- Keeps the emitters of an underwater flash light dry at 3 MPa.
- Datum: centre of the front face; x along the light, y towards its clamp, z forward.
- Window: glass 75 × 43 × 10 mm, flush, on a 0.5 mm gasket, with 1 mm of elastic adhesive round its edge.
- Behind it: a reflector and board stack 70.6 × 38.6 mm and 5.1 mm thick, held by two M3 screws at x ±17.2. Wires and solder joints need room behind the board.
- Cable: 5 mm, through an M8 fitting at the −x end.
- Clamp: bears on the +y face, with two M4 bolts at x 2 and 32, 24 mm behind the front.
- Heat: 2.4 W on average. Knocks of 100 N.
- Sea water; 60 a year.

Pressure, heat and bolts all meet in a small box, so it is milled from solid 6061-T6 and hard anodised. The metal also leads the 2.4 W to the water.

The front is 84 × 51 mm. A pocket of 77 × 45 mm gives the glass its adhesive gap, and a room of 71 × 39 mm leaves it a 2 mm seat all round. The water's 9.7 kN then presses on 456 mm², or 21 MPa, which is why a gasket lies between.

Behind the board the box is hollow to 28 mm for the wires. Two 8 mm ribs remain; they support the board, take its M3 screws and split the back into short spans. Over the widest, 26.4 mm, the 5 mm floor sees 3 × 26.4² / (2 × 5²) = 42 MPa.

Towards the clamp 13.5 mm stays solid, so the M4 threads end 3 mm short of the dry room. A lip on the far side runs 12 mm past the back and guards it.

The part in FreeCAD (millimetres):

```python
"""Panel housing. z = 0 is the face; the cable enters at -x, the clamp sits at +y, and a lip guards the back."""

import FreeCAD as App
import Part
from FreeCAD import Vector

PITCH = {2: 0.4, 2.5: 0.45, 3: 0.5, 4: 0.7, 5: 0.8, 6: 1.0, 8: 1.25, 10: 1.5, 14: 1.5, 16: 1.5}
PCB_T = 1.6
PANEL_SIZE, PANEL_BODY, PANEL_LIP, PANEL_ROUND = (84, 51), 33, (9, 12), 1.5
PANEL_BOLT_X = (2, 32)
PANEL_BOLT_Z = -24
PANEL_GLAND_Z = -20
WINDOW_SIZE = (75, 43)
WINDOW_T = 10
GASKET_T = 0.5
PANEL_ROOM = (71, 39)
PANEL_DIMPLE_X, PANEL_DIMPLE_Z, PANEL_DIMPLE = 30, -18, (6, 1.2)  # on the face opposite the clamp: diameter and depth
PANEL_DEPTH, PANEL_RIB, PANEL_LEDGE = 28, 8, 12  # the hollow behind the board
REFLECTOR_T = 3
EMITTER_PITCH = (17.2, 21)
INSULATOR_T = 0.5
PANEL_FLOOR = WINDOW_T + GASKET_T + REFLECTOR_T + INSULATOR_T + PCB_T
X, Y, Z = Vector(1, 0, 0), Vector(0, 1, 0), Vector(0, 0, 1)
SIDES = (1, -1)


def block(x0, x1, y0, y1, z0, z1):
    return Part.makeBox(x1 - x0, y1 - y0, z1 - z0, Vector(x0, y0, z0))


def rounded_box(x0, y0, x1, y1, radius, start, end):
    """A block from z = start to z = end with rounded upright edges."""
    box = block(x0, x1, y0, y1, start, end)
    upright = [e for e in box.Edges if abs(e.Vertexes[0].Z - e.Vertexes[1].Z) > 0.01]
    return box.makeFillet(radius, upright)


def on(points, z):
    return [Vector(u, v, z) for u, v in points]


def holes(mouths, way, d, depth):
    return [Part.makeCylinder(d / 2, depth, p, way) for p in mouths]


def tapped(mouths, way, m, depth):
    """Blind threads, drilled two pitches deeper."""
    return holes(mouths, way, m, depth) + holes(mouths, way, m - PITCH[m], depth + 2 * PITCH[m])


REFLECTOR_SCREWS = [(side * EMITTER_PITCH[0], 0) for side in SIDES]


def centred(size, radius, start, end, more=0):
    return rounded_box(-size[0] / 2 - more, -size[1] / 2 - more, size[0] / 2 + more, size[1] / 2 + more, radius, start, end)


(width, height), rib = PANEL_SIZE, EMITTER_PITCH[0]
housing = centred(PANEL_SIZE, 4, -PANEL_BODY - PANEL_LIP[1], 0)
housing = housing.makeFillet(PANEL_ROUND, [e for e in housing.Edges if e.CenterOfMass.z > -0.01])

cuts = [
    block(-width, width, PANEL_LIP[0] - height / 2, height, -PANEL_BODY - PANEL_LIP[1], -PANEL_BODY),
    centred(WINDOW_SIZE, 3.5, -WINDOW_T - GASKET_T, 0, more=1),
    centred(PANEL_ROOM, 3.2, -PANEL_FLOOR, 0),
]
cuts += tapped(on(REFLECTOR_SCREWS, -PANEL_FLOOR), -Z, 3, 7)
for x0, x1 in ((-PANEL_ROOM[0] / 2, -rib - PANEL_RIB / 2), (PANEL_RIB / 2 - rib, rib - PANEL_RIB / 2), (rib + PANEL_RIB / 2, PANEL_ROOM[0] / 2)):
    cuts.append(rounded_box(x0, -PANEL_ROOM[1] / 2, x1, PANEL_LEDGE, 4.2, -PANEL_DEPTH, 0))
cuts += holes([Vector(-width / 2, 0, PANEL_GLAND_Z)], X, 8, 8.5)
cuts += tapped([Vector(x, height / 2, PANEL_BOLT_Z) for x in PANEL_BOLT_X], -Y, 4, 9)
cuts += holes([Vector(side * PANEL_DIMPLE_X, -height / 2, PANEL_DIMPLE_Z) for side in SIDES], Y, *PANEL_DIMPLE)

for tool in cuts:
    housing = housing.cut(tool)

result = housing.removeSplitter()
Part.show(result)
```
